About 95 W of heat from 18 LEDs has to leave a stage light through this part, at no more than some 25 K above the cooling air. The datum is the centre of its flat front face, against which the LEDs' 194 mm circuit board lies over thermal paste. The board is screwed on with M3 at six places on a 55 mm radius; seven M3 standoffs also screw in, at the centre and on an 84 mm radius, both circles every 60 degrees from the horizontal. The housing, with a 198 mm bore, supports it from behind on M4 lugs at ±86 mm across and ±28 mm up. An 80 mm fan, its blades turning in a 76.4 mm bore, blows on it from 41.5 mm behind the datum. 20,000 are needed a year.

Constant section suits an extrusion, so this is aluminium 6063-T6, sawn to 156 mm, with a 4.5 mm base that spreads the heat of the outer LEDs inward.

The fan's air is worth most where it lands. Twelve fins at 7 mm pitch put all 11 channels within the fan's bore. They are 34 mm high, so they end 3 mm short of the fan. Their sides add up to 12 × 2 × 34 × 156 mm = 0.127 m²; at 25 K that asks for 95 / (0.127 × 25) = 30 W/m²K, plausible for blown air but to be measured. The fins taper from 2 to 1.4 mm, and the 5 mm gaps leave the extrusion die a sturdy tongue.

The base reaches out 182 mm to the lugs, and its corners are milled off to fit the round bore. Every screw hole falls between or outside the fins, so drills and taps run through freely.

CAD program (OpenSCAD, mm):

```openscad
/* Heat sink. */

$fn = 96;

CORE_LUG = [86, 28];
M4_CLEAR = 4.5;
FACE_SCREW_R = 84;
BOARD_SCREW_R = 55;
SINK_SIZE = [182, 156];
SINK_CORNER = [39, 44];
SINK_BASE = 4.5;
FIN_COUNT = 12;  // every channel lies under the fan
FIN_PITCH = 7;
FIN_H = 34;
FIN_T = [2, 1.4];  // root, tip
eps = 0.01;

function polar(r, a) = [r * cos(a), r * sin(a)];

function corners(x, y) = [for (i = [-1, 1], j = [-1, 1]) [i * x, j * y]];

FACE_SCREWS = [[0, 0], for (k = [0:5]) polar(FACE_SCREW_R, 60 * k)];
BOARD_SCREWS = [for (k = [0:5]) polar(BOARD_SCREW_R, 60 * k)];

// The extrusion's outline, as x and height.
module sink_section() {
    half = SINK_SIZE[0] / 2;
    root = FIN_T[0];
    tip = FIN_T[1];
    top = SINK_BASE + FIN_H;
    polygon([
        [-half, SINK_BASE], [-half, 0], [half, 0], [half, SINK_BASE],
        for (k = [0:FIN_COUNT - 1])
            let (x = ((FIN_COUNT - 1) / 2 - k) * FIN_PITCH)
                each [
                    [x + root / 2, SINK_BASE], [x + tip / 2, top],
                    [x - tip / 2, top], [x - root / 2, SINK_BASE]
                ]
    ]);
}

module corner_cuts() {
    x = SINK_SIZE[0] / 2;
    y = SINK_SIZE[1] / 2;
    dx = SINK_CORNER[0];
    dy = SINK_CORNER[1];
    translate([0, 0, -eps])
        linear_extrude(SINK_BASE + 2 * eps)
            for (i = [0, 1], j = [0, 1])
                mirror([i, 0]) mirror([0, j])
                    polygon([
                        [x - dx, y], [x, y - dy], [x + eps, y - dy],
                        [x + eps, y + eps], [x - dx, y + eps]
                    ]);
}

module holes(points, d) {
    for (p = points)
        translate([p[0], p[1], -eps])
            cylinder(h = SINK_BASE + 2 * eps, d = d);
}

module sink() {
    difference() {
        rotate([90, 0, 0])
            linear_extrude(SINK_SIZE[1], center = true)
                sink_section();
        corner_cuts();
        holes(concat(FACE_SCREWS, BOARD_SCREWS), 3);  // M3
        holes(corners(CORE_LUG[0], CORE_LUG[1]), M4_CLEAR);
    }
}

sink();
```
